A quadcopter's removable arm plugs into this socket, which is fixed between two body plates. This version accepts only arms with anticlockwise rotors. We need 600 a year.

Datum: x = 0 at the mouth, outward positive, z up, mm.
- Plates: faces 46 apart, centred on the axis. M4 screws enter from both at x = -70 and -38, y = ±11, 7 to 8.5 deep.
- Arm spigot: 29.92 diameter, reaching x = -29.5, with a cone of 20° half angle over the last 6 to the mouth.
- Lock sleeve: M40 x 1.5 internal thread from x = -12 to 0, braked by a 37 x 2 O-ring behind it.
- Connector: 21.94 diameter, 15 long, directly behind the spigot. Its leads leave inward through 18.
- Three 4 x 8 dowels: on top at x = -22 as key; at 90° from it, on the -y side, at x = -22 as code; and on the -y side at x = -38 to clock the connector. The first two must reach 3 into the spigot's bore.
- Load: 78 N upward at x = 326.

Most of these interfaces share one axis, so I turn the piece from 55 mm bar in 6061-T6 and mill the rest. The bore steps from the cone to 30, 22 and 18 mm, for spigot, connector and leads. The nose is 40 mm outside and takes the thread. A groove 37.6 mm in diameter behind it holds the sleeve's O-ring.

The weakest section is a waist of 28 mm between the screw rows, over the 22 mm bore. Even with the whole moment, 78 N x 371 mm = 29 N m, its modulus of 1,330 mm³ gives 22 MPa.

Behind the nose the bar is milled to 32 x 46 mm, so it fills the gap between the plates. The waist leaves two webs 10 mm thick, each with four M4 threads 10 mm deep. The dowel holes are 3.98 mm for a press fit. An 8 mm dowel set flush with the outside reaches 3 mm into the bore.

The model, in CadQuery:

```python
"""Arm socket CCW."""

import math
import cadquery as cq

PITCH = {3: 0.5, 4: 0.7, 5: 0.8, 8: 1}  # of the tapped holes
PLATE_GAP = 46
LOCK_M = 40
SOCKET_BACK, SOCKET_NECK, SOCKET_BAR, SOCKET_W, SOCKET_WAIST, WEB_T = -75, -33, 55, 32, 28, 10
SOCKET_SCREWS, SOCKET_SCREW_Y, SOCKET_TAP = (SOCKET_BACK + WEB_T / 2, SOCKET_NECK - WEB_T / 2), 11, 10
SPIGOT_D = 30
SPIGOT_L = 30
CONE_L = 6
CONE_ANGLE = 20
CONE_RISE = 2 * math.tan(math.radians(CONE_ANGLE))
PLUG_D, PLUG_L, WAY_D = 22, 15, 18
KEY_X = -22
KEY_L = 8
KEY_HOLE = 3.98
CODE_ANGLE = {1: 90, -1: 135}
PLUG_PIN_X = -38
SOCKET_RELIEF = (-17, -13, 37.6)  # from, to, diameter; an O-ring 37 x 2 in it brakes the sleeve
SOCKET_OUTSIDE = [(0, 37.6), (-1.2, LOCK_M), (SOCKET_NECK, LOCK_M), (SOCKET_NECK, SOCKET_BAR), (SOCKET_BACK, SOCKET_BAR)]
SOCKET_INSIDE = [(0, SPIGOT_D + CONE_L * CONE_RISE), (-CONE_L, SPIGOT_D), (-SPIGOT_L, SPIGOT_D), (-SPIGOT_L, PLUG_D + 1), (-SPIGOT_L - 0.5, PLUG_D),
                 (-SPIGOT_L - PLUG_L, PLUG_D), (-SPIGOT_L - PLUG_L, WAY_D), (SOCKET_BACK + 1, WAY_D), (SOCKET_BACK, WAY_D + 2)]


def turned(outside, inside):
    """A piece turned about the x axis, from its profiles (place along the axis, diameter)."""
    points = [(at, d / 2) for at, d in outside + inside[::-1]]
    return cq.Workplane("XY").polyline(points).close().revolve(360, (0, 0), (1, 0))


def drill_depth(d, depth):
    return depth + 3 * PITCH[d]


def tapped(d, depth):
    """A blind tapped hole along -z with its tap drill's point."""
    core, deep = d - PITCH[d], drill_depth(d, depth)
    points = [(0, 0), (d / 2, 0), (d / 2, -depth), (core / 2, -depth), (core / 2, -deep), (0, -deep - 0.3 * core)]
    return cq.Workplane("XZ").polyline(points).close().revolve(360, (0, 0), (0, 1))


def groove(start, end, root):
    return turned([(start, 100), (end, 100)], [(start, root), (end, root)])


def key_places(hand):
    """The key, the coding pin and the connector's pin: angle about the x axis, x, and twice the outer end's distance from the axis."""
    return [(0, KEY_X, LOCK_M), (CODE_ANGLE[hand], KEY_X, LOCK_M), (90, PLUG_PIN_X, SOCKET_W)]


hand = 1

socket = (
    turned(SOCKET_OUTSIDE, SOCKET_INSIDE)
    .cut(groove(SOCKET_BACK + WEB_T, SOCKET_NECK - WEB_T, SOCKET_WAIST))
    .cut(groove(*SOCKET_RELIEF))
)

# the two webs stand between the plates
around_webs = (
    cq.Workplane("YZ", origin=(SOCKET_BACK, 0, 0))
    .circle(SOCKET_BAR)
    .rect(SOCKET_W, PLATE_GAP)
    .extrude(SOCKET_NECK - SOCKET_BACK)
)
socket = socket.cut(around_webs)

for x in SOCKET_SCREWS:
    for s in (1, -1):
        screw = tapped(4, SOCKET_TAP).translate((x, s * SOCKET_SCREW_Y, PLATE_GAP / 2))
        socket = socket.cut(screw).cut(screw.mirror("XY"))

for angle, x, out in key_places(hand):
    pin = cq.Workplane("XY", origin=(x, 0, out / 2)).circle(KEY_HOLE / 2).extrude(-KEY_L)
    socket = socket.cut(pin.rotate((0, 0, 0), (1, 0, 0), angle))

result = socket
```
